- Holds an antenna tube upright on a drone's body and passes the antenna's lead inside.
- The tube is 25 mm across and is glued in.
- Datum: the top of an aluminium frame plate, z = 0, with a 13 mm hole on the tube's axis.
- Above it the body's thin plastic skin rises in a cone. The cone's flat top is at z = 34.1, about 37 mm across with rounded edges, and has a 27.4 mm opening.
- The lead passes a blind rubber grommet made for an 8 mm hole in a 1.5 mm panel.
- The antenna is light, but gets knocked sideways in handling. The plastic skin can't take that alone.
- Outdoors, in rain; nothing may leak into the body.
- 600 a year.

A sideways knock on the tube is a moment, so the liner should be held at two heights. It stands on the frame plate and is glued there, and again where it passes the skin, 34 mm higher. The skin is then pushed along its own plane, where it is stiffest, and not tipped.

The shank is 27 mm across, which leaves 0.2 mm of glue in the skin's opening. The head widens to 31 mm, so its shoulder rests on the cone and covers the joint against rain. It ends at z = 45.1.

The bore is 25.2 mm and stops on a 1.5 mm floor, which gives the tube nearly 44 mm of hold. That floor, with an 8 mm hole, is also the panel that the grommet snaps into. The shank's wall is only 0.9 mm, but the glued tube backs it. Everything is round, so it is turned from 6061-T6 bar in two chuckings, then painted.

The model, in build123d:

```python
"""Mast liner."""

from build123d import *

BOND = 0.2
MAST_BOSS_Z = 61
MAST_TOP_Z, MAST_HEAD_D, MAST_SHANK_D = 72, 31, 27
MAST_BORE, MAST_FLOOR = 25.2, 1.5  # a 25 mm antenna tube is bonded in
COAX_D = 8
PLATE_T = 1.2
FRAME_Z = 25.7  # underside of the frame plate; like MAST_BOSS_Z and MAST_TOP_Z, it counts from the plane where the body's two halves meet
RING_TOP = FRAME_Z + PLATE_T
LEAD_IN = 0.4


def turned(points):
    """A piece of revolution about z from its half section, (diameter, z)."""
    with BuildPart() as piece:
        with BuildSketch(Plane.XZ):
            Polygon(*[(d / 2, z) for d, z in points], align=None)
        revolve(axis=Axis.Z)
    return piece.part


def mast_liner_sections():
    """Outside and inside, from the foot that stands on the frame plate, z = 0: diameter, z."""
    c, (boss, top) = LEAD_IN, (z - RING_TOP for z in (MAST_BOSS_Z + BOND / 2, MAST_TOP_Z))
    outside = [(MAST_SHANK_D - 2 * c, 0), (MAST_SHANK_D, c), (MAST_SHANK_D, boss), (MAST_HEAD_D, boss), (MAST_HEAD_D, top - c), (MAST_HEAD_D - 2 * c, top)]
    inside = [(COAX_D, 0), (COAX_D, MAST_FLOOR), (MAST_BORE, MAST_FLOOR), (MAST_BORE, top - c), (MAST_BORE + 2 * c, top)]
    return outside, inside


outside, inside = mast_liner_sections()

result = turned(outside + inside[::-1])
```
